Design the rounded cap that covers a toy robot's shoulder and keeps its arm on. All distances are from the shoulder axis and from the flat outer face of the shoulder guard, on which the cap's rim sits. That face is flat from 14 mm above the axis to 8 mm below it; farther down it slopes back toward the body, by 3.4 mm at 24 mm below the axis. The upper arm's neck is 17 mm wide, runs from 30 mm below the axis to 6.8 mm above it, and has its faces 0.2 and 11 mm out from the guard. A hub shank through the neck ends 10.5 mm out, in a 5.56 mm socket 1 mm deep; a 2.6 mm screw comes through it from the body's side and stands 6.4 mm past the socket's floor. The biceps begins 24.3 mm below the axis. Cap, hub and arm turn together, carrying a 45 g arm and a 20 g accessory. Children handle it, and 200,000 are needed a year.

The cap has to hide the joint and trap the arm's neck with a single screw. It is one ABS moulding with 1.6 mm walls, so no seam crosses the most visible part of the arm. The mould opens along the shoulder axis.

A 5.4 mm post on that axis starts 9.5 mm from the guard's flat face, so its tip enters the hub's socket by 1 mm and bottoms there. The screw cuts its thread in the post and leaves the outside unbroken. Two ribs, 1.2 mm thick and 6.5 mm either side of the axis, end 11 mm from the guard. The neck, 10.8 mm thick, is thus held with 0.2 mm of play.

The rim is cut away 18 mm wide at the bottom to let the neck out. The shell ends 24 mm below the axis, just above the biceps. A flat rim would part from the guard where that slopes back, and the gap, 3.4 mm at the lower end, would show the neck. So the rim runs inward along that slope, from nothing at 8 mm below the axis to 3.4 mm at the lower end, and the neck's opening with it. The mould parts along this rim. A raised panel and two bevelled fins shape the outside.

The model, in CadQuery:

```python
"""Shoulder cap. The shoulder axis lies along x at y = 0, z = 273.

x counts outward from the upper arm's seam, which puts the guard's flat outer face, and the cap's rim, at x = -5.
Below z = 265 both slope inward.
"""

import math
import cadquery as cq

WALL = 1.6
RIB = 1.2
DRAFT = 1.5
BOSS_DRAFT = 0.6
PILOT = 2.1
POST_D = 5.4
SPIGOT = 1.0  # the post's tip enters the hub's socket by this
SIDES = (1, -1)  # either side of the shoulder axis, along y
SHOULDER_Z = 273
GUARD_OUT = -5
GUARD_SLOPE = [(GUARD_OUT, 265), (GUARD_OUT - 4, 246)]  # x and z between which the guard's outer face slopes back
CAP_FOOT = -4  # the shell and the neck's opening start this far inward of the flat face; the slope trims the shell
CAP = [(249, -17.3, 17.3, 19.3, 0.25), (256, -19, 19, 20.3, 0.25), (268, -19.5, 19.5, 20, 0.22), (278, -17, 17, 17.3, 0.2),
       (283.5, -11.5, 11.5, 11.5, 0.2), (285.5, -6, 6, 6, 0.2)]
CAP_LUMP = [(-8, 267), (8, 267), (8, 284.5), (-8, 284.5)]
CAP_FIN = [(9.5, 263), (12.5, 262), (13.3, 273), (10.2, 277.5)]
ARM_NECK = [(-8.5, 243), (8.5, 243), (8.5, 279.8), (-8.5, 279.8)]
NECK_OUT = 6
HUB_END = NECK_OUT - 0.5  # end of the hub's shank, in the arm's x
FAR = 60


def tan(angle):
    return math.tan(math.radians(angle))


def spot(u, v, h):
    """The point at y = u, z = v that stands h outward of the guard's flat face."""
    return cq.Vector(GUARD_OUT + h, u, v)


def box(u0, u1, v0, v1):
    return [(u0, v0), (u1, v0), (u1, v1), (u0, v1)]


def around(at, wide, high):
    return box(at[0] - wide / 2, at[0] + wide / 2, at[1] - high / 2, at[1] + high / 2)


def shrunk(outline, by):
    """The outline with every side moved inward."""
    turn = math.copysign(1, sum(a[0] * b[1] - b[0] * a[1] for a, b in zip(outline, outline[1:] + outline[:1])))
    points, moved = [cq.Vector(u, v) for u, v in outline], []
    for a, b, c in zip(points[-1:] + points, points, points[1:] + points[:1]):
        m, n = (cq.Vector(-d.y, d.x).normalized() * turn for d in (b - a, c - b))
        p = b + (m + n) * (by / (1 + m.dot(n)))
        moved.append((p.x, p.y))
    return moved


def loop(outline, h, r=0):
    """The outline as a wire at height h, its corners rounded by r."""
    points = [spot(u, v, h) for u, v in outline]
    if r <= 0:
        return cq.Wire.makePolygon(points, close=True)
    corners = []
    for a, b, c in zip(points[-1:] + points, points, points[1:] + points[:1]):
        p, q = (a - b).normalized(), (c - b).normalized()
        angle = math.acos(p.dot(q)) / 2
        corners.append((b + p * (r / math.tan(angle)), b + (p + q).normalized() * (r / math.sin(angle) - r), b + q * (r / math.tan(angle))))
    edges = []
    for c, d in zip(corners, corners[1:] + corners[:1]):
        edges += [cq.Edge.makeThreePointArc(*c), cq.Edge.makeLine(c[2], d[0])]
    return cq.Wire.assembleEdges(edges)


def solid(faces):
    return cq.Solid.makeSolid(cq.Shell.makeShell(faces))


def straight(edge):
    return math.isclose(edge.Length(), (edge.endPoint() - edge.startPoint()).Length, rel_tol=1e-6)


def ruled(loops):
    """A loft with straight flanks, whose flat faces are true planes."""
    faces = cq.Solid.makeLoft(loops, True).Faces()
    return solid([cq.Face.makeFromWires(f.outerWire()) if all(straight(e) for e in f.Edges()) else f for f in faces])


def stack(outline, levels, r=0):
    """A ruled body through the outline at levels of (height, how far it is drawn in)."""
    return ruled([loop(shrunk(outline, by), h, r and max(r - by, 0.3)) for h, by in levels])


def prism(outline, h0, h1, draft=DRAFT):
    """Has its size at h0, and narrows toward h1."""
    return stack(outline, [(h0, 0), (h1, abs(h1 - h0) * tan(draft))])


def block(outline, top, bevel, inset=0, r=0):
    """A drafted lump with a bevelled top that stands on the parting plane; with inset, the room inside it."""
    bevel, top, foot = max(bevel - 0.6 * inset, 0.3), top - inset, -2 - inset / 2
    return stack(outline, [(h, inset + h * tan(DRAFT) + by) for h, by in ((foot, 0), (top - bevel, 0), (top, bevel))], r)


def turned(profile):
    """Revolved about the shoulder axis through a profile of (radius, height) that starts and ends on the axis."""
    return (
        cq.Workplane("XY", origin=(GUARD_OUT, 0, SHOULDER_Z))
        .polyline([(h, r) for r, h in profile])
        .close()
        .revolve(360, (0, 0, 0), (1, 0, 0))
    )


def flowing(rows, step=0.2):
    """Many close rows, on curves that pass through the given ones and never overshoot them."""
    spans = [math.hypot(b[0] - a[0], max(abs(q - p) for p, q in zip(a[1:4], b[1:4]))) for a, b in zip(rows, rows[1:])]
    rates = [[(q - p) / s for p, q in zip(a, b)] for a, b, s in zip(rows, rows[1:], spans)]
    slopes = [rates[0], *([2 * p * q / (p + q) if p * q > 0 else 0 for p, q in zip(a, b)] for a, b in zip(rates, rates[1:])), rates[-1]]
    fine = []
    for k, s in enumerate(spans):
        for t in (i / round(s / step) for i in range(round(s / step))):
            fine.append([(1 + 2 * t) * (1 - t) ** 2 * a + t * (1 - t) ** 2 * s * p + t * t * (3 - 2 * t) * b + t * t * (t - 1) * s * q
                         for a, b, p, q in zip(rows[k], rows[k + 1], slopes[k], slopes[k + 1])])
    return fine + [list(rows[-1])]


def arch(p):
    """A smooth cubic curve drawn by seven poles, with evenly spaced knots."""
    through = [
        p[0],
        p[1] * (1 / 4) + p[2] * (7 / 12) + p[3] * (1 / 6),
        (p[2] + p[3] * 4 + p[4]) * (1 / 6),
        p[3] * (1 / 6) + p[4] * (7 / 12) + p[5] * (1 / 4),
        p[6],
    ]
    tangents = [(p[1] - p[0]) * 3, (p[6] - p[5]) * 3]
    return cq.Edge.makeSpline(through, tangents=tangents, parameters=[0, 1, 2, 3, 4], scale=False)


def hull(rows, inset, sections, foot):
    """A smooth half body along v through rows of (v, u0, u1, height, fullness), drafted all round; with inset, the room inside it."""
    fine, laid = flowing(rows), []
    low, high = rows[0][0], rows[-1][0]
    for row in fine:
        if inset > 0 and not low + inset <= row[0] <= high - inset:
            continue
        near = [(r, math.sqrt(inset ** 2 - (r[0] - row[0]) ** 2)) for r in fine if abs(r[0] - row[0]) <= inset]
        u0 = max(r[1] + w for r, w in near)
        u1, top = (min(r[i] - w for r, w in near) for i in (2, 3))
        if not inset or (u1 - u0 > 2.5 and top > 1):
            laid.append((row[0], u0, u1, top, row[4]))
    foot, arches = foot - inset / 2, []
    for k in range(sections):
        v, u0, u1, top, full = laid[round(k * (len(laid) - 1) / (sections - 1))]
        mid, wide, tilt = (u0 + u1) / 2, (u1 - u0) / 2, tan(DRAFT) * (1 - 2 * k / (sections - 1))
        shoulder = [(1, foot), (1, (0.36 + 0.48 * full) * top), (0.54 + 0.42 * full, top)]
        poles = [(-a, h) for a, h in shoulder] + [(0, top)] + shoulder[::-1]
        poles = [spot(mid + a * (wide - h * tan(DRAFT)), v + h * tilt, h) for a, h in poles]
        arches.append(cq.Wire.assembleEdges([arch(poles)]))
    skin = next(f for f in cq.Solid.makeLoft(arches).Faces() if f.geomType() == "BSPLINE")
    *rims, first, last = sorted(skin.Edges(), key=lambda e: e.positionAt(0.5).x)
    chords = [cq.Edge.makeLine(e.startPoint(), e.endPoint()) for e in (first, last)]
    outlines = ([rims[0], chords[0], rims[1], chords[1]], [first, chords[0]], [last, chords[1]])
    return solid([skin, *(cq.Face.makeFromWires(cq.Wire.assembleEdges(edges)) for edges in outlines)])


def height(body, at):
    """How far the body's surface stands over a point of the parting plane."""
    inside = cq.Edge.makeLine(spot(*at, 0), spot(*at, FAR)).intersect(body)
    return max(v.X for v in inside.Vertices()) - GUARD_OUT


def plate(body, outline, rise, bevel):
    """An armour plate with bevelled edges that stands proud of a curved body."""
    crown = shrunk(outline, bevel)
    tops = [cq.Vector(u, v, height(body, (u, v))) for u, v in crown]
    centre = sum(tops, cq.Vector()) * (1 / len(tops))
    normal = sum(((a - centre).cross(b - centre) for a, b in zip(tops, tops[1:] + tops[:1])), cq.Vector())

    def level(u, v):
        return centre.z - ((u - centre.x) * normal.x + (v - centre.y) * normal.y) / normal.z

    layers = ((shrunk(outline, -0.15), -3.5), (outline, -0.3), (crown, rise))
    return ruled([cq.Wire.makePolygon([spot(u, v, level(u, v) + up) for u, v in points], close=True) for points, up in layers])


def guard_side():
    """All that lies inward of the guard's outer face, which the rim follows."""
    top = SHOULDER_Z + FAR
    outline = [(GUARD_OUT, top), *GUARD_SLOPE, (-FAR, GUARD_SLOPE[1][1]), (-FAR, top)]
    return cq.Workplane("XZ").polyline(outline).close().extrude(FAR, both=True)


def boss(d, tip):
    """A round boss that rises from its tip to the wall."""
    return turned([(0, tip), (d / 2, tip), (d / 2 + (FAR - tip) * tan(BOSS_DRAFT), FAR), (0, FAR)])


def rib(outline, tip):
    return prism(outline, tip, FAR, -BOSS_DRAFT)


def pilot(tip, end):
    return turned([(0, tip - 0.1), (PILOT / 2 + 0.4, tip - 0.1), (PILOT / 2 + 0.04, tip + 0.3),
                   (PILOT / 2 + 0.04 - (end - tip) * tan(BOSS_DRAFT), end), (0, end)])


def cap_form(inset=0):
    rows = CAP if inset <= 0 else [*CAP[:-1], (284.6, -9.3, 9.3, 9.3, 0.2)]
    return cq.Workplane(obj=hull(rows, inset, 20, CAP_FOOT)).union(block(CAP_LUMP, 23, 4, inset, 2))


def cap_opening():
    return prism(box(ARM_NECK[0][0] - 0.5, ARM_NECK[1][0] + 0.5, 245, 253), CAP_FOOT, NECK_OUT - GUARD_OUT + 0.2, 1)


tip = HUB_END - SPIGOT - GUARD_OUT
cap = cap_form()
skin = cap.val()
for side in SIDES:
    cap = cap.union(plate(skin, [(side * u, v) for u, v in CAP_FIN], 1.3, 0.6))

# What the core takes away: its room and all beyond the rim, but for the bosses.
hollow = cap_form(WALL).union(guard_side())
for side in SIDES:
    hollow = hollow.cut(rib(around((side * 6.5, 267), RIB, 22), NECK_OUT - GUARD_OUT))  # keep the upper arm's neck in, with 0.2 mm of play
hollow = hollow.cut(boss(POST_D, tip))

cap = cap.cut(hollow).cut(cap_opening()).cut(pilot(tip, height(skin, (0, SHOULDER_Z)) - WALL))

result = cap
```
